A frame from which a pair of robot legs hangs stands on four posts, each leaning 9° outward so that the frame does not tip. Heights count from the floor: the post's level foot ends at 90 mm, clear of a castor's bracket that is held to its side, and a beam 80 mm wide lies on its level top at 1,800 mm. M8 screws enter its side 20 mm either side of the centreline, 45 mm above the foot and 60 mm below the top, measured along the post for the latter. Horizontal rails meet it at 155, 570 and 1,220 mm. At proof load a front post carries about 830 N from the legs, besides its quarter of the frame's 90 kg. Eight posts a year.

The load, just over 1 kN, is light for a post; the joints decide the section. Screws in two rows 20 mm off the centreline match the slots of an 80 × 80 profile in 6063, which also sits flush under the 80 mm beam. The rails' plates slide along the slots until they are tightened, but between leaning posts a rail fits only at the height that it is cut for: 10 mm lower, it leaves a gap of 1.6 mm at each end.

Foot and top must both be level while the post leans, so the two ends are sawn at 9° and parallel to each other. The length along the post is (1,800 - 90) / cos 9° = 1,731 mm. With parallel ends, one cut piece serves all four corners when it is turned round.

No end is tapped, since every screw comes in from the side. With its quarter of the frame a front post carries 830 + 90 × 9.81 / 4 = 1,051 N. The lean makes that push outward with 1,051 × tan 9° = 166 N, which the rails take.

CAD program (FreeCAD, mm):

```python
"""Gantry post. z runs along the leaning post, from the middle of its foot; both ends slope over y."""

import FreeCAD as App
import Part
from FreeCAD import Vector
from math import cos, radians, tan

BEAM_Z, LEAN, POST_FOOT = 1840, 9, 90
GANTRY_POST = (BEAM_Z - 40 - POST_FOOT) / cos(radians(LEAN))


def polygon(points):
    """The closed wire through some points."""
    return Part.makePolygon(points + points[:1])


SLOT = [(4.1, 0), (4.1, 4.3), (10, 4.3), (10, 6.5), (4.3, 12.2)]  # half of an 8 mm slot of the 40 series: across, deep
CORE = 6.8


def profile_section(w):
    """The outline and the hollows of a square slotted profile with two slots a side, as lists of corners."""
    outline, hollows, middle = [], [], []
    for k in range(4):
        spin = lambda u, v: [(u, v), (-v, u), (-u, -v), (v, -u)][k]
        outline += [spin(-w / 2 + 2, -w / 2)]
        for at in (-20, 20):
            outline += [spin(at - u, v - w / 2) for u, v in SLOT] + [spin(at + u, v - w / 2) for u, v in SLOT[::-1]]
        outline += [spin(w / 2 - 2, -w / 2)]
        hollows += [[spin(w / 2 - u, v - w / 2) for u, v in ((2.2, 2.2), (2.2, 8), (8, 8), (8, 2.2))]]
        middle += [spin(u, v) for u, v in ((25, -13), (31, -8), (37.5, -8), (37.5, 8), (31, 8), (25, 13), (13, 13))]
    return outline, hollows + [middle]


w = h = 80
long = GANTRY_POST
cores = [(x, y) for x in (-20, 20) for y in (-20, 20)]

outline, hollows = profile_section(w)
wires = [polygon([Vector(x, y, -h) for x, y in corners]) for corners in [outline] + hollows]
wires += [Part.Wire(Part.makeCircle(CORE / 2, Vector(x, y, -h))) for x, y in cores]
section = Part.makeFace(wires, "Part::FaceMakerBullseye")
profile = section.extrude(Vector(0, 0, long + 2 * h))

# the slope of each end over y
rise = tan(radians(-LEAN)) * h
side = [(-h, -rise), (h, rise), (h, long + rise), (-h, long - rise)]
envelope = Part.Face(polygon([Vector(-w, y, z) for y, z in side])).extrude(Vector(2 * w, 0, 0))

result = profile.common(envelope)
Part.show(result)
```
